- What it does: gives the finger a soft hold on a wire release handle, and snaps the handle shut.
- Datum: the axis of the handle's top bar.
- The bar is 0.8 mm spring wire, straight for 11.2 mm between two bends.
- With the handle shut, a flat metal face lies 1.0 below the axis. A rounded ridge stands on that face in front of the bar: radius 0.3, its centre 0.8 forward of the axis and 0.9 below it.
- The handle's pivot is 10.1 from the bar. The ridge's crest reaches 9.4 from the pivot, and the sleeve must ride over it with a clear click.
- Finger force under 10 N, bare hands, 0 to 70 °C.
- It must not come off the bar. 200,000 a year.

With bends at both ends of the bar, a close-fitting sleeve is hard to thread on, so this one is injection moulded in place over the wire. TPU is soft to the finger and tough enough to rub over a metal ridge.

It is a plain round tube, 2.0 outside on the 0.8 wire. The 1.0 radius rests on the flat face when shut. It also sets the snap: the sleeve's inner side runs 9.1 from the pivot and the crest stands at 9.4, so they overlap by about 0.3, which wire, play and sleeve take up. Once shut, the ridge's centre is 1.2 from the bar's axis against 1.3 for the two radii, so the sleeve is nipped by 0.1 and cannot rattle.

The length of 10.8 leaves 0.2 of straight wire at each end, where the mould can shut off on a round section.

The part in FreeCAD (millimetres):

```python
"""Grip sleeve."""

import FreeCAD as App
import Part
from FreeCAD import Vector

WIRE = 0.8
GRIP_D = 2.0
GRIP_L = 10.8

origin = Vector(0, 0, 0)
axis = Vector(0, 1, 0)

outer = Part.makeCylinder(GRIP_D / 2, GRIP_L / 2, origin, axis)
bore = Part.makeCylinder(WIRE / 2, GRIP_L / 2, origin, axis)
half = outer.cut(bore)

result = half.fuse(half.mirror(origin, axis))
Part.show(result)
```
